Inside each end wall of a transformer tank, a 10 mm upright pin guides the hanging works as they are lowered and then limits their sway to 2 mm each way; we need the support that the pin stands on, 400 a year. From the inner face of the 3 mm steel wall and the top of the tank floor, the pin's axis is 16 mm out at mid-width and its foot 258 mm up, and the works' end bar, a 30 × 30 × 3 mm angle, has its level leg from 4 to 34 mm out with the underside 264 mm up, and its other leg hanging down from 31 to 34 mm out. The works weigh about 145 kg and must never touch the support; allow a side push of half their weight, shared by two pins, so 145 × 9.81 / 4 = 356 N at the bar's height, in mineral oil at up to 85 °C.

A pin on a thin wall needs a level seat and a long foot. A 220 mm length of 25 × 25 × 3 mm angle in S235 gives both with one saw cut. It is welded to the wall, which takes the push over that length, and then painted.

The upright leg points down. Turned up, it would reach 3 mm from the wall, and the works' bar, only 4 mm out, could sway 2 mm and hit it.

The level leg is 25 mm deep. That leaves 4 mm of seat beyond the pin for its weld. The bar's hanging leg can sway in to 29 mm from the wall, so 4 mm of air remains; a 30 mm angle would be hit.

The push acts about 9 mm above the middle of the leg's thickness. Spread over some 26 mm of its length, that gives 356 × 9 / (26 × 3² / 6) = 82 MPa, well under the 235 MPa yield.

CAD program (FreeCAD, mm):

```python
"""Ledge. Y = 0 is the wall's inner face; Z = 0 is the seat at the pin's foot, 258 above the top of the tank floor."""

import FreeCAD as App
import Part
from FreeCAD import Vector

LEDGE_LEG = 25
LEDGE_L = 220
LEG_T = 3


def angle_section(leg, x, u=1, v=1):
    """Equal angle at x with its heel on the X axis and its legs toward u (Y) and v (Z)."""
    corners = [(0, 0), (leg, 0), (leg, LEG_T), (LEG_T, LEG_T), (LEG_T, leg), (0, leg)]
    points = [Vector(x, a * u, b * v) for a, b in corners]
    return Part.Face(Part.makePolygon(points + points[:1]))


ledge = angle_section(LEDGE_LEG, -LEDGE_L / 2, 1, -1).extrude(Vector(LEDGE_L, 0, 0))

result = ledge
Part.show(result)
```
